A robot's gearmotor bolts to the inside of a 3.2 mm steel chassis wall and carries a wheel on its shaft. The wall alone is too thin there. Design the reinforcement for its outer face.

- Gearmotor face: four M8 threads, 20 mm deep, 72 mm apart along the robot and 44 mm in height, round a pilot 50 mm in diameter and 8 mm high, which passes through the wall.
- The gearmotor must slide 8 mm along the robot to tension a chain, and be clamped anywhere in that range. The wall has openings to suit.
- Worst load: 858 N upward at the tyre, 107 mm outside the wall, together with 515 N sideways at the ground, 165 mm below the shaft.
- A sprocket turns 16.9 mm outside the wall; bolt heads must clear it.
- Mud and spray.
- 120 a year.

The load tries to tip the gearmotor out of the wall: 858 N × 0.110 m + 515 N × 0.165 m = 180 N m. Over the 44 mm between the bolt rows, that pulls each of two bolts with about 2 kN. A 5 mm mild steel plate, welded to the wall, spreads this and brings the clamped thickness to 8.2 mm. The 8 mm pilot then ends just inside the outer face, and an M8 × 25 bolt still reaches 16.8 mm into its thread.

All five openings are slots with 8 mm of travel: 9 mm wide for the bolts and 50.4 mm for the pilot. The plate measures 108 × 86 mm, which leaves 9.5 mm of metal beyond the bolt slots' ends, and about 6 mm between them and the pilot's slot. Low button heads with a 17.8 mm flange stand 9.4 mm off the wall, 7.5 mm short of the sprocket.

Plate and wall are painted together after welding, against rust. Paint doesn't keep mud and spray out of the chassis, though. Each bolt slot is 17 mm long, and with the gearmotor at the end of its travel up to 3.6 mm of it lies open past the bolt's flange; at two of the four slots the gearmotor doesn't cover this gap from inside either. So the open slot ends are filled with polyurethane sealant once the chain is tensioned and the bolts are tight, through a thin nozzle that reaches in behind the sprocket. The price is that the sealant must be cut free and filled again at each later adjustment.

It is a flat laser-cut blank. The 20 mm corners let the weld run round without a stop.

The part in build123d (millimetres):

```python
"""Motor plate."""

from build123d import *

CLEAR = {3: 3.4, 4: 4.5, 5: 5.5, 6: 6.6, 8: 9}  # ISO 273 medium holes
PLATE_L, PLATE_W, PLATE_T = 108, 86, 5  # motor plates
SLACKEN, TAKE_UP = 1.5, 6.5
SLOT_TRAVEL = SLACKEN + TAKE_UP
GEAR_BOLTS = (72, 44)
PILOT_D = 50
CUT = Mode.SUBTRACT


def gearbox_slots():
    """Slots for a gearbox's pilot and four bolts, about the middle of its travel."""
    with BuildSketch() as slots:
        SlotCenterToCenter(SLOT_TRAVEL, PILOT_D + 0.4)
        with GridLocations(*GEAR_BOLTS, 2, 2):
            SlotCenterToCenter(SLOT_TRAVEL, CLEAR[8])  # ends left open by the bolts' flanges are filled with sealant
    return slots.sketch


with BuildPart() as plate:
    with BuildSketch():
        RectangleRounded(PLATE_L, PLATE_W, 20)
        add(gearbox_slots(), mode=CUT)
    extrude(amount=PLATE_T)

result = plate.part
```
